- Purpose: close the front of a robot's spring balancer and guide its rod.
- Datum: the case's front face; inward is into the case.
- Case: Ø312 outside, pilot bore Ø286 and 8 mm deep, sixteen M6 threads on a 297 mm circle.
- Rod: Ø55, in a pressed bronze bush of Ø65 outside with a Ø74 collar at the outer end. It needs at least 60 mm of guide.
- Spring plate on the rod: Ø270. At the end of its working stroke its front is 15 mm inward of the datum. A pocket in its middle, Ø102 at the mouth and Ø98 at the floor, is 52 mm deep.
- When the rod is unpinned, the cover must stop the plate after 15 to 20 mm more, against 17 kN of spring force.
- Yearly need: 300. Factory air, IP54.

The guide is longer than any sensible cover is thick, so a hub reaches 50 mm into the case and enters the spring plate's pocket. With the 20 mm rim it gives a 70 mm bore for the bush. The hub also serves as the stop: its end meets the pocket's floor after 17 mm, while the plate's rim still has 2 mm to the cover.

Ductile iron, sand cast on a flat-backed pattern, suits the disc and hub. The hub tapers from Ø96 to Ø88, so the pattern draws out. Both sides are then turned.

The disc is 16 mm thick inside its rim. The recess is at least Ø275, so the Ø270 plate can enter. A 5 mm pilot, 0.12 mm under the case's bore, centres the rod. Sixteen 6.6 mm holes take the screws, which share 17 kN at about 1.1 kN each.

With the rod unpinned, these screws alone hold the springs back, and whoever undoes them is shot at by the cover. Nothing in its shape says so, so a lasting 60 x 40 mm warning label goes on the front face, between bush and screws: "Loaded springs, 17 kN. Undo the screws only in a press."

The model, in CadQuery:

```python
"""Balancer front cover, turned about z.

z = 0 is the axis that the balancer swings about. The case's front face, the brief's datum, is at z = -283, and inward is +z.
"""

import cadquery as cq

CLEARANCE = {3: 3.4, 4: 4.5, 5: 5.5, 6: 6.6, 8: 9, 10: 11, 12: 13.5, 16: 17.5, 20: 22}
LARGE_PLAY = 0.12

CASE_D = 312
CASE_PILOT = 286
CASE_FRONT = -283
COVER_FACE = -303  # carries the warning label, 60 x 40, between bush and screws
BUSH_D = 65
BUSH_END = -233
FRONT_COVER = [(BUSH_D, COVER_FACE), (CASE_D, COVER_FACE), (CASE_D, CASE_FRONT), (CASE_PILOT - LARGE_PLAY, CASE_FRONT), (CASE_PILOT - LARGE_PLAY, CASE_FRONT + 5),
               (CASE_PILOT - 2, CASE_FRONT + 6), (277, CASE_FRONT + 6), (275, CASE_FRONT - 4), (96, CASE_FRONT - 4), (88, BUSH_END), (BUSH_D, BUSH_END)]

cover = (
    cq.Workplane("XZ")
    .polyline([(d / 2, z) for d, z in FRONT_COVER])
    .close()
    .revolve(360, (0, 0), (0, 1))
)

screw_holes = (
    cq.Workplane("XY", origin=(0, 0, COVER_FACE - 1))
    .polarArray(297 / 2, 11.25, 360, 16)
    .circle(CLEARANCE[6] / 2)
    .extrude(CASE_FRONT - COVER_FACE + 2)
)

result = cover.cut(screw_holes)
```
